This part carries the lower wheels of one rubber track on the far side plate of a slope mower. Measure y outward from the plate's outer face, z up from the ground and x from the part's middle.

- Track: 150 wide, centred at y 93.
- Two road wheels: radius 67, 26 wide, M12 axles at x ±110, z 110.
- Two idlers: radius 80, 26 wide, M12 axles at z 123, adjustable from x ±315 to ±366.
- Wheel sets are 75.5 long on the axle. A rail with its outer face at y 55 holds their inner ends.
- Five 4 mm ribs from the side plate stand at x −248, −155, −65, 146 and 228, feet at z 163, each with a leg reaching down at y 18 to 51.

Worst load: the machine's whole 2.65 kN on this track. Mud and stones. We need 200 a year.

The wheels need a support outside them and a tie back to the side plate, so the part is an angle: a top 135 mm wide at z 163 and a flange down to z 84. One 4 mm S355 blank, laser cut and folded once, gives both. The flange's inner face lies at y 131, which leaves 76 mm to the rail, 0.5 more than a wheel set.

The wheels rise above the top, so it has two slots of 136 × 32 mm for the road wheels and a slot 32 wide, open at the end, for each idler. That leaves 3 mm beside a wheel. Slots in the flange allow the idlers' 51 mm.

The full load on the track makes 2.65 kN × 93 mm = 246 N m about the side plate. The ribs take that, and their legs pass through five slots in the top. Two 40 mm tabs enter the side plate and locate the beam for welding.

CAD program (build123d, mm):

```python
"""Far track beam. Here y counts from the machine's middle plane; the side plate's outer face is at y 422."""

import math
from build123d import *

NEAR, FAR = SIDES = (-1, 1)
FRAME_T = 4
WALL_T = 5
CLEAR = {4: 4.5, 5: 5.5, 6: 6.6, 8: 9, 10: 10.5, 12: 13}
PLAY = 0.2
WALL_Y = 422
TRACK_Y = 515
TRACK_DEPTH = 43
BEAM_X, BEAM_Y, BEAM_TOP_Z, BEAM_BOTTOM_Z, BEAM_HALF = 8, 557, 163, 84, 367
FORK = BEAM_Y - FRAME_T - TRACK_Y
RAIL_Y = TRACK_Y - FORK - FRAME_T
IDLER_R = 80
ROAD_R = 67
ROAD_HALF = 110
IDLER_Z, ROAD_Z = TRACK_DEPTH + IDLER_R, TRACK_DEPTH + ROAD_R
AXLE_SLOT, WHEEL_SLOT_W, ROAD_SLOT, IDLER_SLOT_FROM = (302, 366), 32, 136, 233
GUSSETS_X, SHORT_GUSSET_X, RIB_X = (-147, -57, 154), 236, -240
RIBS_X = (*GUSSETS_X, SHORT_GUSSET_X, RIB_X)
TAB_IN = WALL_T - 1
BEAM_TABS_X = (-190, 190)
BEAM_TAB_L = 40
RIB_LEG = (18, RAIL_Y - WALL_Y, 44)


def rounded(corners):
    """A face through corners (x, y) or (x, y, radius)."""
    spots, edges, ends = [Vector(c[0], c[1]) for c in corners], [], []
    for k, corner in enumerate(corners):
        here, radius = spots[k], corner[2] if len(corner) > 2 else 0
        a, b = (spots[k - 1] - here).normalized(), (spots[(k + 1) % len(spots)] - here).normalized()
        half = math.radians(a.get_angle(b)) / 2
        ends.append((here + a * radius / math.tan(half), here + b * radius / math.tan(half)) if radius else (here, here))
        edges.append(radius and Edge.make_three_point_arc(ends[-1][0], here + (a + b).normalized() * radius * (1 / math.sin(half) - 1), ends[-1][1]))
    lines = [Edge.make_line(ends[k - 1][1], ends[k][0]) for k in range(len(ends)) if (ends[k - 1][1] - ends[k][0]).length > 1e-6]
    face = Face(Wire(lines + [e for e in edges if e]))
    return face if face.normal_at().Z > 0 else -face


def folded(path, t):
    """The section of a folded sheet, t thick on the right of path; its corners are (x, y, inner radius)."""
    spots = [Vector(p[0], p[1]) for p in path]
    rights = [Vector((b - a).Y, -(b - a).X).normalized() for a, b in zip(spots, spots[1:])]
    face, back = [], []
    for k, spot in enumerate(spots):
        a, b = rights[max(k - 1, 0)], rights[min(k, len(rights) - 1)]
        other, radius = spot + (a + b) * t / (1 + a.dot(b)), path[k][2] if len(path[k]) > 2 else 0
        turns_right = a.cross(b).Z < 0
        face.append((spot.X, spot.Y, radius and radius + t * turns_right))
        back.append((other.X, other.Y, radius and radius + t * (not turns_right)))
    return rounded(face + back[::-1])


def axle_web(top_z):
    """The beam's flange or the inner rail, with its axle holes and slots."""
    with BuildSketch() as web:
        with Locations((0, (top_z + BEAM_BOTTOM_Z) / 2)):
            SlotCenterToCenter(2 * BEAM_HALF, top_z - BEAM_BOTTOM_Z)
        with Locations((-ROAD_HALF, ROAD_Z), (ROAD_HALF, ROAD_Z)):
            Circle(CLEAR[12] / 2, mode=Mode.SUBTRACT)
        with Locations(*[(end * sum(AXLE_SLOT) / 2, IDLER_Z) for end in SIDES]):
            SlotCenterToCenter(AXLE_SLOT[1] - AXLE_SLOT[0], CLEAR[12], mode=Mode.SUBTRACT)
    return web.sketch


side = FAR

edge_z, (heel, toe, _) = BEAM_TOP_Z - 2 * FRAME_T, RIB_LEG
with BuildPart() as beam:
    extrude(Plane.YZ * folded([(WALL_Y, BEAM_TOP_Z), (BEAM_Y, BEAM_TOP_Z, FRAME_T), (BEAM_Y, edge_z - 2)], FRAME_T), amount=BEAM_HALF, both=True)
    extrude(Plane.XZ.offset(-BEAM_Y) * axle_web(edge_z), amount=FRAME_T, dir=(0, -1, 0))
    with BuildSketch(Plane.XY.offset(BEAM_TOP_Z)), Locations(*[(x, WALL_Y) for x in BEAM_TABS_X]):
        Rectangle(BEAM_TAB_L, 2 * TAB_IN)
    extrude(amount=-FRAME_T)
    with BuildSketch(Plane.XY.offset(BEAM_TOP_Z)):
        with Locations((-ROAD_HALF, TRACK_Y), (ROAD_HALF, TRACK_Y)):
            SlotOverall(ROAD_SLOT, WHEEL_SLOT_W)
        with Locations((-BEAM_HALF, TRACK_Y), (BEAM_HALF, TRACK_Y)):
            SlotOverall(2 * (BEAM_HALF - IDLER_SLOT_FROM), WHEEL_SLOT_W)
        with Locations(*[(x - BEAM_X, WALL_Y + (heel + toe) / 2) for x in RIBS_X]):
            Rectangle(FRAME_T + 2 * PLAY, toe - heel + 2 * PLAY)
    extrude(amount=-FRAME_T, mode=Mode.SUBTRACT)
    if side == NEAR:
        mirror(about=Plane.XZ, mode=Mode.REPLACE)

result = beam.part
```
